Above a robot's right mop gear sits a second part that completes its lifting slot and carries the upper bearing. That part is yours.

Datum: the spindle's axis, z = 0 at the gear's underside.
- Gear: two opposite posts, each 16° wide, radii 5.1 to 7.0, up to z 16.8. Between them lie two ramps, 1.5 below the path of a cross pin.
- Pin: 2 mm steel, reaching radius 6.75 from a 10 mm nylon spindle. It climbs from z 2.9 to 13.4 in 126° and can go 14° further down. Turning clockwise from above drives it down.
- Bearing: 17 × 26 × 5 at z 13 to 18, inner ring 19.9 outside. Its outer ring stops against the housing at z 18.
- Second gear of the drive, beside the spindle: its teeth pass 9.4 from the axis, at z 8.5 to 12.5.

The pad's upward push, normally about 4 N and at worst the robot's 40 N, must reach the bearing. Torque in a jam is 0.6 N m. 300,000 a year. No screws fit in here.

Two helical fingers hang from a ring and form the slot's upper side. Their undersides lie 1.5 above the pin's path, so with the gear's ramps they leave 3.0 of height. At a slope of about 38° that is 2.4 across the slot, enough for a 2 mm pin to run freely.

Acetal slides well on the steel pin and on the nylon spindle. The part is moulded, and its fingers widen toward the ring, so they draw straight out of the core.

Each finger spans 162° and fits between the gear's posts. A collar round them is 0.04 tighter in radius than the posts and is simply pressed on, which answers the lack of room for screws.

The outside of the collar is the bearing's seat, 17.08 for a press fit. Under it a shoulder 18.2 across pushes on the inner ring only. It can't be much wider: the second gear's teeth pass it with a gap of 0.3. The pad's push goes from pin to fingers to shoulder to bearing. At the worst 40 N, each finger carries 20 N, mostly in compression.

The part in CadQuery (millimetres):

```python
"""Right mop cam."""

from math import cos, radians, sin, tan
import cadquery as cq

DRAFT = 0.7
LIFT, LIFT_TURN, PIN_LOW, SLOT_HALF = 10.5, 126, 2.9, 1.5
MOP_PRESS = 14
SLEEVE = (5.1, 7.1)
MOP_CAM = 18


def polar(radius, angle):
    """A point at an angle from +x."""
    return radius * cos(radians(angle)), radius * sin(radians(angle))


def turned(*points):
    """A profile of (radius, z) points, revolved about the z axis."""
    return cq.Workplane("XZ").polyline(points).close().revolve(360, (0, 0, 0), (0, 1, 0))


def ramp(above, press):
    """What lies over a helical ramp of a lift cam, so far above the path of the cross pin; its ends lean for draft."""
    margin, rate, top = 12, LIFT / LIFT_TURN, 21
    inner, outer, ribs = SLEEVE[0] - 0.5, SLEEVE[1] + 0.5, []
    for k in range(13):
        turn = (press + LIFT_TURN + 2 * margin) * k / 12 - press - margin
        z = PIN_LOW + above + turn * rate
        lean = (top - z) * tan(radians(DRAFT)) * (k / 6 - 1)
        rib = cq.Wire.makePolygon(
            [cq.Vector(inner, 0, z), cq.Vector(outer, 0, z), cq.Vector(outer, lean, top), cq.Vector(inner, lean, top)],
            close=True,
        )
        ribs.append(rib.rotate(cq.Vector(0, 0, 0), cq.Vector(0, 0, 1), turn))
    return cq.Workplane(obj=cq.Solid.makeLoft(ribs))


def lift_cap(height, press, journal, shoulder):
    """The upper half of the lift cam: two helical fingers under a ring that is pressed on the gear's two posts."""
    foot, root, tip = height - 5 - shoulder, height - 1.2, 2
    grip = SLEEVE[1] - foot * tan(radians(0.5)) - 0.04
    body = turned(
        (grip, foot),
        (9.1, foot),
        (9.1, height - 5),
        (journal, height - 5),
        (journal, height),
        (SLEEVE[0], height),
        (SLEEVE[0], root),
        (grip - (root - foot) * tan(radians(0.5)), root),
    )

    # a finger narrows by the draft on all sides, from its root down to its tip
    draft = (root - tip) * tan(radians(DRAFT))
    sleeve = turned(
        (SLEEVE[0], root),
        (SLEEVE[1] + 0.05, root),
        (SLEEVE[1] + 0.05 - draft, tip),
        (SLEEVE[0] + draft, tip),
    )
    start, end = -press - 11, LIFT_TURN + 11
    wedge = (
        cq.Workplane("XY", origin=(0, 0, root))
        .polyline([(0, 0), polar(20, start), polar(20, (start + end) / 2), polar(20, end)])
        .close()
        .extrude(tip - root, taper=DRAFT)
    )
    finger = sleeve.intersect(wedge).intersect(ramp(SLOT_HALF, press))

    return body.union(finger).union(finger.rotate((0, 0, 0), (0, 0, 1), 180))


left_mop_cam = lift_cap(MOP_CAM, MOP_PRESS, 8.54, 1)  # seat and shoulder of a 6803 bearing, which takes the pad's thrust

result = left_mop_cam.mirror("XZ")
```
